A 2.1 kg lead battery lies in the base of a ward cart and must stay put when the cart brakes, or is turned over for repair. Two of these hold it, side by side, so twenty are needed a year. With the floor's upper face and the battery's middle as datum, the case is 151 mm long, or 152 at most, and its top is 62 mm up once the foam pad under it is squeezed by 2 mm. The pad and the lowest 3 mm of the case lie in a recess 7 mm deep in the floor, which keeps the battery from sliding forward or back between the straps and the floor when the cart brakes. M4 inserts are set in the floor 91 mm either side of the middle. The lid's underside is 86 mm up. The battery must come out with a hex key.

A hat-shaped strip does the job with two screws. I cut it from 2 mm aluminium sheet, 20 mm wide, and bend it four times at a 2 mm inner radius, which 5052-H32 takes without cracking.

The inside is 156 mm long, so the largest case has 2 mm at each end. The inside height is 62 mm, which squeezes the pad by its 2 mm when the feet touch the floor; the pad then takes up differences between batteries. The top, at 64 mm, is well below the lid.

Each foot reaches 20 mm out, with a 4.5 mm hole over the insert. If the cart is turned over, each strap carries about 10 N. At mid-span that gives 10 × 156 / 4 / 13.3 = 29 MPa, besides the pad's own push, and the sheet yields at several times that. The feet's corners are rounded to 3 mm for the hands that fit it.

CAD program (build123d, mm):

```python
"""Battery strap."""

from build123d import *

BODY_Z = 245
BOARD = 12
FLOOR_Z = BODY_Z + BOARD
M4_CLEAR = 4.5
FLANGE_CORNER = 3
BATTERY_L = 151
BATTERY_H = 65
BATTERY_SEAT_DEPTH = 7
PAD_T, PAD_SQUEEZE = 6, 2
BATTERY_Z = FLOOR_Z - BATTERY_SEAT_DEPTH + PAD_T - PAD_SQUEEZE
STRAP_T, STRAP_R, STRAP_W, STRAP_FOOT, STRAP_HOLE = 2, 2, 20, 20, 13
STRAP_SPAN, STRAP_H = BATTERY_L + 5, BATTERY_Z + BATTERY_H - FLOOR_Z

inside, outside, tip = STRAP_SPAN / 2, STRAP_SPAN / 2 + STRAP_T, STRAP_SPAN / 2 + STRAP_FOOT
with BuildPart() as strap:
    with BuildSketch(Plane.XZ) as section:
        Polygon((0, STRAP_H), (inside, STRAP_H), (inside, 0), (tip, 0), (tip, STRAP_T), (outside, STRAP_T), (outside, STRAP_H + STRAP_T), (0, STRAP_H + STRAP_T), align=None)
        for x, y, r in ((inside, STRAP_H, STRAP_R), (outside, STRAP_T, STRAP_R), (inside, 0, STRAP_R + STRAP_T), (outside, STRAP_H + STRAP_T, STRAP_R + STRAP_T)):
            fillet(section.vertices().sort_by_distance((x, y, 0))[0], r)
        mirror(about=Plane.YZ)
    extrude(amount=STRAP_W / 2, both=True)
    fillet([e for e in strap.edges().filter_by(Axis.Z) if abs(e.center().X) > tip - 1], FLANGE_CORNER)
    with Locations(*[(s * (inside + STRAP_HOLE), 0) for s in (-1, 1)]):
        Hole(M4_CLEAR / 2)

result = strap.part
```
